Needed: 1,200 a year, four to each lifter, of the lever plate through which an air cylinder turns a slab lifter's beam by 90 degrees. Two of them hold each cylinder's rod eye between them.

All positions are from the beam's axis with the slab lying flat. The plate is fixed on a square sleeve, 63.5 mm across with corners of radius 12.7 mm, that surrounds the beam. The 20 mm rod pin is 140 mm away, ahead and 46 degrees above the horizontal, and it moves forward and down as the slab rises. A fixed tie crosses above the beam, its lower front edge 12 mm ahead and 67 mm up.

The rod eye is 32 mm wide, with 0.4 mm free on each side, and the pin's circlips sit 24.7 mm from its middle. At 8 bar each plate takes 3.1 kN, half of one cylinder's thrust. Water and grit reach it.

Torque has to pass from the pin into a square sleeve without the plate touching the tie. The plate therefore straddles the sleeve with an open slot 63.9 mm wide and can be welded along three of its sides. Its legs end 19 mm below the axis, where the sleeve's flat sides give way to the round corners.

The back of the plate has a radius of 50 mm. From its crest the upper edge runs straight to the pin's eye, and passes the tie with about 5.5 mm to spare in the flat position, the closest one.

Circlips and rod eye leave 8.3 mm for the thickness, so 7.94 mm S355 plate is used. Just outside the sleeve's corner the arm is about 77 mm deep: 3,100 N × 100 mm / 7,850 mm³ = 40 N/mm². It tapers to a radius of 22 mm at the pin, with 12 mm of steel round the hole. The outline is laser-cut. The pin holes of all four are reamed in line after welding, so that the pins go in straight.

CAD program (build123d, mm):

```python
"""Crank lug, drawn lying on its face: z is the beam's axis, and on the lifter x points back and y up."""

from math import acos, atan2, cos, degrees, hypot, radians, sin
from build123d import *

PLATE_8 = 7.94
RIGHT = (1, 0, 0)
BACK = (0, 1, 0)
UP = (0, 0, 1)
PIN_D = 20
CRANK_R, CRANK_ANGLE, CRANK_HUB_R, CRANK_EYE_R = 140, 46, 50, 22
SLEEVE = 63.5
SLEEVE_R = 12.7


def at(point, way=UP, across=None):
    """A place whose z axis points along way, and whose x axis along across."""
    return Location(Plane(origin=point, z_dir=way, x_dir=across or (BACK if way[0] else RIGHT)))


def polar(r, angle):
    return r * cos(radians(angle)), r * sin(radians(angle))


CRANK_PIN = polar(CRANK_R, 180 - CRANK_ANGLE)


def boss(d, start, way, length, mode=Mode.ADD):
    with Locations(at(start, way)):
        Cylinder(d / 2, length, align=(Align.CENTER, Align.CENTER, Align.MIN), mode=mode)


def drill(d, start, way, depth):
    boss(d, start, way, depth, Mode.SUBTRACT)


def tangent(point, centre, r, side):
    """Where a line from point touches a circle; side 1 lies anticlockwise from the point."""
    dx, dy = point[0] - centre[0], point[1] - centre[1]
    angle = atan2(dy, dx) + side * acos(r / hypot(dx, dy))
    return centre[0] + r * cos(angle), centre[1] + r * sin(angle)


along, spread = 180 - CRANK_ANGLE, degrees(acos((CRANK_HUB_R - CRANK_EYE_R) / CRANK_R))
heel, crest = polar(CRANK_HUB_R, along + spread), (0, CRANK_HUB_R)  # the crest stays under the tie
eye = [tangent(crest, CRANK_PIN, CRANK_EYE_R, 1), *(Vector(CRANK_PIN) + Vector(polar(CRANK_EYE_R, along + a)) for a in (0, spread))]
with BuildPart() as p:
    with BuildSketch():
        with BuildLine():
            ThreePointArc(heel, (CRANK_HUB_R, 0), crest)
            Line(crest, eye[0])
            ThreePointArc(*eye)
            Line(eye[2], heel)
        make_face()
        with Locations((0, -SLEEVE / 2)):  # it straddles the sleeve
            RectangleRounded(SLEEVE + 0.4, 2 * SLEEVE, SLEEVE_R, mode=Mode.SUBTRACT)
    extrude(amount=PLATE_8 / 2, both=True)
    split(bisect_by=Plane.XZ.offset(SLEEVE / 2 - SLEEVE_R), keep=Keep.BOTTOM)
    drill(PIN_D, (*CRANK_PIN, -PLATE_8), UP, 2 * PLATE_8)

result = p.part
```
